Everything on a benchtop glue dispenser stands on this plate, 60 a year. From its centre (x right, y back, in mm), two 22 mm columns stand at (-125, 102) and (31, 102) and an 18 mm post at (-47, 102), each with an M8 thread in its foot. A sheet-metal post takes M6 screws at x 102 and 138, y 95 and 123. The work nest is centred on (-22, -130), with M5 threads 38 and 5 mm dowels 22 to either side. Four 20 mm legs with M6 threads go underneath, where the plate suits them. In the worst fault the head presses on the nest with 525 N while the columns pull up. The plate may take 350 x 600 mm, and glue gets wiped off its top.

The positions matter more than the outline, so I mill the plate from 6061-T6 tooling plate in one set-up, and all seats share one zero. It measures 300 x 500 x 8.

In the fault, 525 N acts 232 mm in front of the columns: 122 N m. Across the column row, with the seats taken off the full depth, (300 - 62) x 8² / 6 = 2,540 mm³ remain, so the stress is 48 MPa.

Columns and post stand in seats 2 mm deep, which locate them while M8 screws pull from below. The nest's dowel holes are 0.02 under size for a press fit. The legs sit 24 mm in from the edges, with countersunk screws, so the top stays flat to wipe. A 0.8 mm chamfer breaks the upper edge.

CAD program (CadQuery, mm):

```python
"""Base plate."""

import cadquery as cq

BOTH = (-1, 1)
CLEARANCE = {3: 3.4, 4: 4.5, 5: 5.5, 6: 6.6, 8: 9}
SUNK_HEAD = 2.24  # ISO 10642, in diameters
LEAD = 0.5  # lead-in chamfer
BASE_W, BASE_D, BASE_T, BASE_R, BASE_EDGE = 300, 500, 8, 3, 0.8
FOOT_INSET = 24
FEET = [(i * (BASE_W / 2 - FOOT_INSET), j * (BASE_D / 2 - FOOT_INSET)) for i in BOTH for j in BOTH]
SOCKET_DEPTH = 2  # columns and stop post stand in shallow seats
NEST_X, NEST_Y = -22, -130
NEST_SCREW_X = 38
NEST_DOWEL_X = 22
DOWEL_D = 5
DOWEL_GRIP = 0.02
AXIS_X = -47  # the plane of the lift
COLUMN_Y, COLUMN_X, COLUMN_D = 102, 78, 22
COLUMNS = [(AXIS_X + i * COLUMN_X, COLUMN_Y) for i in BOTH]
STOP_D = 18
POST_X = 120
POST_Y = 83
POST_D = 50
POST_SCREWS = [(i * 18, POST_D / 2 + 1 + j * 14) for i in BOTH for j in BOTH]

plate = (
    cq.Workplane("XY")
    .rect(BASE_W, BASE_D)
    .extrude(-BASE_T)
    .edges("|Z")
    .fillet(BASE_R)
    .faces(">Z")
    .edges()
    .chamfer(BASE_EDGE)
)

# seats with chamfered mouths
plate = (
    plate.pushPoints(COLUMNS)
    .cboreHole(CLEARANCE[8], COLUMN_D, SOCKET_DEPTH)
    .pushPoints([(AXIS_X, COLUMN_Y)])
    .cboreHole(CLEARANCE[8], STOP_D, SOCKET_DEPTH)
    .faces(">Z")
    .edges("%CIRCLE")
    .filter(lambda e: e.radius() > BASE_R)
    .chamfer(LEAD)
)

plate = (
    plate.pushPoints(FEET)
    .cskHole(CLEARANCE[6], SUNK_HEAD * 6, 90)
    .pushPoints([(POST_X + x, POST_Y + y) for x, y in POST_SCREWS])
    .hole(CLEARANCE[6])
    .pushPoints([(NEST_X + i * NEST_SCREW_X, NEST_Y) for i in BOTH])
    .hole(CLEARANCE[5])
    .pushPoints([(NEST_X + i * NEST_DOWEL_X, NEST_Y) for i in BOTH])
    .cskHole(DOWEL_D - DOWEL_GRIP, DOWEL_D - DOWEL_GRIP + 2 * LEAD, 90)
)

result = plate
```
